When a sliding door of a welding cell is shut, arc light must not escape between the door post and the leaf's flat back. The leaf runs parallel to the post's front face, with its back 123 mm before it, and nothing may be sheared between leaf and jamb. Heights are from the floor. A plate assembly on the post's head, from 1,990 to 2,022 mm, stands 40 mm forward of the post's face. The leaf's hanger passes over at 2,041 mm. On the left of the cell a sill below ends at 252 mm and lies from 10 to 90 mm forward of the post's face; on the right there is no sill. On both sides the post stands on a beam at 200 mm, which reaches 10 mm forward of its face. The gap needs closing on both sides of the cell, so 80 pieces a year.

A flat strip standing edge-on to the post closes the gap with the least material. It is 119 mm deep, so the leaf's back passes 4 mm from its edge: too narrow for a finger, and enough for a door that sways a little.

It runs from 200 to 2,022 mm, from the beam up to 19 mm under the hanger.

With its foot at 270 mm, clear of the left sill, arc light could escape under it: 70 mm would stay open on the right, and on the left 18 mm over the sill, 33 mm in front of it and 10 mm behind it. So the strip runs down to the beam and passes through the left sill, and one piece serves both sides. The sill's designer is asked for a slot in line with the strip, 7 mm wide and from the sill's top down to 198 mm, through its front and its back. The sill then still slides on from the front, with 2 mm to spare on either side of the strip and under it. At the top rear corner a notch of 42 x 32 mm goes round the plates on the post's head with 2 mm to spare in front of them.

The outline has only straight cuts, so it is laser cut from 3 mm S235, welded to the post along its rear edge, and coated with the frame. It carries nothing but its own weight.

CAD program (build123d, mm):

```python
"""Door jamb. Closes the gap between a door post and the leaf's flat back, and is notched for the plates on the post's head. Drawn flat: y is the height from the floor, and x points into the cell, with the post's front face at x = 22."""

from types import SimpleNamespace
from build123d import *

BEAM = 100
BASE_TOP = 200
BEAM_Y = (62, 938, 1814)  # front, middle and rear beam
POST = 80
REAR = BEAM_Y[2] + BEAM / 2
GANTRY_Y = (1015, REAR - POST / 2)
BAYS = ((BEAM_Y[0] + POST / 2, GANTRY_Y[0] - POST / 2), (GANTRY_Y[0] + POST / 2, GANTRY_Y[1] - POST / 2))
RAIL = 50
RAIL_Z = (260, 1160, 1635, 2097)
SHEET, CAP_T = 2, 3
WALL_TOP = RAIL_Z[-1] + RAIL / 2
JOINT_T = 15
SHIM_T = 2
HEADER_Y = (-18, 102)
HEADER_Z = (WALL_TOP - 100, WALL_TOP)
LEAF_W = 806
LEAF_D = 33
LEAF_X = 1874
EDGE_D = 28
EDGE_GAP = 3
DOOR_TRAVEL = LEAF_X - LEAF_W / 2 - EDGE_D - EDGE_GAP
REAR_LEAF = SimpleNamespace(top=2076, rail=2056, reach=80, travel=DOOR_TRAVEL / 2, rungs=(590, 1000, 1500))
JAMB_GAP = 4
SLIDER_FACE = HEADER_Y[0] - 34
UP = (0, 0, 1)
CUT = Mode.SUBTRACT


def rods(d, starts, way, length, mode=Mode.ADD):
    """A pattern of round bosses."""
    add([Solid.make_cylinder(d / 2, length, Plane(start, z_dir=way)) for start in starts], mode=mode)


def holes(d, starts, way, depth):
    """A pattern of holes from their mouths."""
    rods(d, starts, way, depth, CUT)


def prism(outline, thickness, on=Plane.XY, radius=0, mode=Mode.ADD):
    """Extrudes an outline along the plane's normal."""
    with BuildSketch(on, mode=Mode.PRIVATE) as face:
        Polygon(*outline, align=None)
        if radius:
            fillet(face.vertices(), radius)
    extrude(face.sketch.faces(), thickness, dir=on.z_dir, mode=mode)


def shaped_plate(outline, t, drilled=(), radius=0):
    with BuildPart() as flat:
        prism(outline, t, radius=radius)
        for d, places in drilled:
            holes(d, [(x, y, 0) for x, y in places], UP, t)
    return flat.part


POST_PLATE_Z = HEADER_Z[0] - 2 * JOINT_T - SHIM_T
JAMB_LOW = BASE_TOP  # down to the beam; the left sill needs a slot for it


def leaf_face(leaf):
    return SLIDER_FACE - leaf.reach - SHEET


front, back, notch = leaf_face(REAR_LEAF) + LEAF_D + JAMB_GAP, BAYS[0][0] - POST, (HEADER_Y[0] - 2, POST_PLATE_Z)

result = shaped_plate([(front, JAMB_LOW), (back, JAMB_LOW), (back, notch[1]), notch, (notch[0], HEADER_Z[0]), (front, HEADER_Z[0])], CAP_T)
```
